Between a spraying drone's front legs runs an 18 mm crossbar, and this upright part hangs from it to hold the pump in front and the spray boom's bracket behind. Heights are above the ground, x from the middle. Two clamps on the bar, whose axis is 172 mm up and 11 mm behind the part, offer M3 threads at x = ±36, 12.5 mm above and below the axis. The 0.56 kg pump has M4 feet at x = ±40, at 70 and 114 mm; they span 96 mm and stand on 6 mm spacers, because the pump's head reaches 3.5 mm further back than the feet. The bracket needs two M4 screws at x = ±20, 133 mm up. A snagged boom pushes the bracket up with 108 N at x = 56, 24 mm behind the part. It gets wet with spray; 200 a year.

All the fixings lie in one plane, so a flat plate does the job, routed and drilled from 3 mm phenolic laminate, which spray does not corrode.

The snagged boom loads it hardest. Its 108 N acts 24 mm behind the plate and bends it by 2.6 N m between the bracket and the clamps. Even if only the loaded half of the 96 mm width carries it, less a screw hole, that is about 40 MPa, which this laminate bears. The pump at 3 g adds only 16 N.

The width matches the pump's feet. The plate runs from 61 to 192 mm up, which leaves at least 7.5 mm from any hole's centre to an edge. Pump and bracket holes are 4.5 mm and clamp holes 3.4 mm, so that the clamps can settle on the bar. Two upright slots, 34 x 12 mm, take out about 3 g between the pump's feet.

The part in CadQuery (millimetres):

```python
"""Pump carrier. Its y is the height above the ground."""

import cadquery as cq

SIDES = (-1, 1)


def corners(x, y):
    return [(i * x, j * y) for i in SIDES for j in SIDES]


CLEAR = {3: 3.4, 4: 4.5, 5: 5.5}
PLATE_T = 3
BAR_Z = 172
CLAMP_SCREW = 12.5
FOOT_W = 96
FOOT_SCREW = 40
FOOT_ROWS = (70, 114)
CARRIER_BOTTOM, CARRIER_TOP, CARRIER_WINDOW, CARRIER_WINDOW_AT, CARRIER_CLAMP = 61, 192, (34, 12), (28, 92), 36
CARRIER_CLAMP_SCREWS = [(x, BAR_Z + z) for x, z in corners(CARRIER_CLAMP, CLAMP_SCREW)]
PUMP_FOOT_SCREWS = [(side * FOOT_SCREW, z) for z in FOOT_ROWS for side in SIDES]
BOOM_Z = 150
BRACKET_SCREWS = [(side * 20, BOOM_Z - 17) for side in SIDES]

carrier = (
    cq.Workplane("XY")
    .box(FOOT_W, CARRIER_TOP - CARRIER_BOTTOM, PLATE_T, centered=(True, True, False))
    .translate((0, (CARRIER_BOTTOM + CARRIER_TOP) / 2, 0))
    .edges("|Z")
    .fillet(7)
    .faces(">Z")
    .workplane(origin=(0, 0, 0))
    .pushPoints([(side * CARRIER_WINDOW_AT[0], CARRIER_WINDOW_AT[1]) for side in SIDES])
    .slot2D(*CARRIER_WINDOW, angle=90)
    .cutBlind(-PLATE_T)
    .pushPoints(PUMP_FOOT_SCREWS + BRACKET_SCREWS)
    .hole(CLEAR[4])
    .pushPoints(CARRIER_CLAMP_SCREWS)
    .hole(CLEAR[3])
)

result = carrier
```
